A compression spring in the gripper's drive needs an end stop on its rod. The spring is 3.8 mm outside and 2.3 mm inside, preloaded to 40 N, and reaches 50 N when the fingers are blocked.

Take the spring's rear end as datum. The 2 mm rod comes out of the spring there, with an M2 thread and a point 1.5 mm across and 1.2 mm long, and must bottom 5.5 mm behind the datum, since that fixes the preload. It is screwed in from the rear, along a narrow beam where only a straight tool fits.

Seat and rod travel 4.1 mm back from the rest position. A fixed cover begins 13 mm behind the datum at rest. Under the seat lies a fixed cradle of 2.5 mm radius about the rod's axis, which it must not rub. Keep it light. Ten pieces a year.

The spring needs a flat shoulder and the rod a thread with a true bottom. Both come from one chucking on the lathe, in 7075 aluminium.

At 4.2 mm across, the seat keeps a flat of 3.6 mm inside its chamfer, enough under a coil of 3.05 mm mean diameter, and still clears the cradle by 0.4 mm all round. The hole is drilled flat at 5.5 mm and tapped for 4.7 mm, so the rod stops on its point and the preload needs no setting.

A screwdriver slot, 1 mm wide and 0.8 mm deep, is milled across the rear end. It can be turned from straight behind, where a spanner would not fit. With 1.2 mm of metal between slot and hole, the length comes to 7.5 mm. At full travel the rear end stands 11.6 mm behind the datum, 1.4 mm short of the cover.

The part in FreeCAD (millimetres):

```python
"""Spring seat."""

import FreeCAD as App
import Part
from FreeCAD import Vector

LEAD_IN = 0.3
M2_PITCH = 0.4
ROD_D = 2
ROD_IN = 5.5
ROD_TAP_DEPTH = 4.7
SEAT_D, SEAT_L, SEAT_SLOT_W, SEAT_SLOT_DEPTH = 4.2, 7.5, 1, 0.8


def tapped_hole(tap_depth, hole_depth):
    """A blind M2 hole that runs up from the origin."""
    thread = Part.makeCylinder(ROD_D / 2, tap_depth)
    drill = Part.makeCylinder((ROD_D - M2_PITCH) / 2, hole_depth)
    return thread.fuse(drill).removeSplitter()


# the spring bears on its end at z = 0
seat = Part.makeCylinder(SEAT_D / 2, SEAT_L)
seat = seat.makeChamfer(LEAD_IN, [e for e in seat.Edges if isinstance(e.Curve, Part.Circle)])
seat = seat.cut(tapped_hole(ROD_TAP_DEPTH, ROD_IN))
# for the screwdriver
slot = Part.makeBox(
    2 * SEAT_D,
    SEAT_SLOT_W,
    2 * SEAT_SLOT_DEPTH,
    Vector(-SEAT_D, -SEAT_SLOT_W / 2, SEAT_L - SEAT_SLOT_DEPTH),
)
seat = seat.cut(slot).removeSplitter()

result = seat
Part.show(result)
```
